Design the end piece of a long hollow drive shaft in a robot's forearm. The shaft is a steel tube, 55 mm outside and 47 mm inside, with the same piece at both ends. Distances run outward from the tube's end.

- Hub: each end slides into a hub with an involute spline, module 1, pressure angle 20°, for a 55 mm shaft with 53 teeth. The hub begins at 14.5 mm and its spline is 28 mm long.
- The shaft must stay between its two hubs by itself, with 0.5 mm of float at each end.
- A second shaft, 35 mm across, turns inside this one at its own speed.
- Torque: 24 N m steady, 72 N m at peak, reversing; about 1,600 rpm.
- No bending and no end load.
- The piece must be fixed to the tube for good, with nothing standing out beyond 55 mm.
- 3,000 a year.

Torque hardly matters here: at the thinnest ring of the piece that carries it, 50.4 mm outside and 41 mm inside, 72 N m gives about 5 MPa. Space and spline wear decide the shape.

The bore is 41 mm, which leaves 3 mm round the inner shaft. A spigot 46.95 mm across and 12 mm long centres the piece in the tube. Next comes a 14 mm collar of the tube's own diameter: it gives the weld equal edges that can be dressed flush, and it stops against the hub after 0.5 mm, so the shaft needs no circlips.

The teeth are hobbed, and a hob needs room to run out. An 11 mm neck of 50.4 mm, just below the tooth roots, gives it. That leaves 17.5 mm of teeth in the hub, plenty for this torque.

42CrMo4 at about 30 HRC resists wear in the sliding spline without hardening afterwards. The price is a weld that needs preheating.

The part in FreeCAD (millimetres):

```python
"""J4 stub."""

import math
import FreeCAD as App
import Part
from FreeCAD import Vector

SPLINE, SPLINE_FLOAT = 28, 0.5  # involute, module 1: length, end float
SPLINE_NECK = (11, 2.3)  # behind a shaft's teeth, for the hob to run out: length, depth
STUB_SPIGOT, STUB_COLLAR = 12, 14  # of a splined stub in a tube's end
PLAY, LEAD_IN = 0.05, 0.5  # off a pilot, chamfer of a seat
BACKLASH = 0.06  # of a module, off each gear
SHAFT, WALL, BORE = 55, 4, 41


def polar(r, angle, z=0):
    return Vector(r * math.cos(math.radians(angle)), r * math.sin(math.radians(angle)), z)


def half_tooth(module, count, r):
    """Half the angle of an involute tooth at a radius, in degrees; pressure angle 20."""
    pitch = module * count / 2
    roll = [math.acos(min(1, pitch * math.cos(math.radians(20)) / radius)) for radius in (pitch, r)]
    return math.degrees((math.pi / 2 - BACKLASH) / count + math.tan(roll[0]) - roll[0] - math.tan(roll[1]) + roll[1])


def hob(blank, m, count, start, end):
    """Cuts the gaps of a spur gear into its blank; a tooth stands on +x."""
    root, tip = m * (count / 2 - 1.25), m * (count / 2 + 1.1)
    low, high = [[polar(r, s * (180 / count - half_tooth(m, count, r)), start) for r in (root, (root + tip) / 2, tip)]
                 for s in (-1, 1)]
    edges = [Part.Arc(*low).toShape(),
             Part.makeLine(low[2], Vector(tip + m, 0, start)),
             Part.makeLine(Vector(tip + m, 0, start), high[2]),
             Part.Arc(*high[::-1]).toShape(),
             Part.makeLine(high[0], low[0])]
    cutter = Part.Face(Part.Wire(edges)).extrude(Vector(0, 0, end - start))
    gaps = [cutter.rotated(Vector(0, 0, 0), Vector(0, 0, 1), 360 * (k + 0.5) / count) for k in range(count)]
    return blank.cut(gaps)


spigot = (SHAFT - 2 * WALL - PLAY) / 2
outer = SHAFT / 2
neck = outer - SPLINE_NECK[1]
bore = BORE / 2
teeth_start = STUB_COLLAR + SPLINE_NECK[0]
teeth_end = STUB_COLLAR + SPLINE_FLOAT + SPLINE

# The corners (radius, z), with a lead-in on each edge that stands out
points = [
    (spigot - LEAD_IN, -STUB_SPIGOT), (spigot, -STUB_SPIGOT + LEAD_IN), (spigot, 0),
    (outer - LEAD_IN, 0), (outer, LEAD_IN), (outer, STUB_COLLAR - LEAD_IN), (outer - LEAD_IN, STUB_COLLAR),
    (neck, STUB_COLLAR), (neck, teeth_start),
    (outer - LEAD_IN, teeth_start), (outer, teeth_start + LEAD_IN), (outer, teeth_end - LEAD_IN), (outer - LEAD_IN, teeth_end),
    (bore + LEAD_IN, teeth_end), (bore, teeth_end - LEAD_IN),
    (bore, -STUB_SPIGOT + LEAD_IN), (bore + LEAD_IN, -STUB_SPIGOT),
]

# Drawn on the -x side, so that the seam falls in a gap between teeth
profile = Part.makePolygon([Vector(-r, 0, z) for r, z in points + points[:1]])
piece = Part.Face(profile).revolve(Vector(0, 0, 0), Vector(0, 0, 1), 360)

result = hob(piece, 1, SHAFT - 2, teeth_start, teeth_end)
Part.show(result)
```
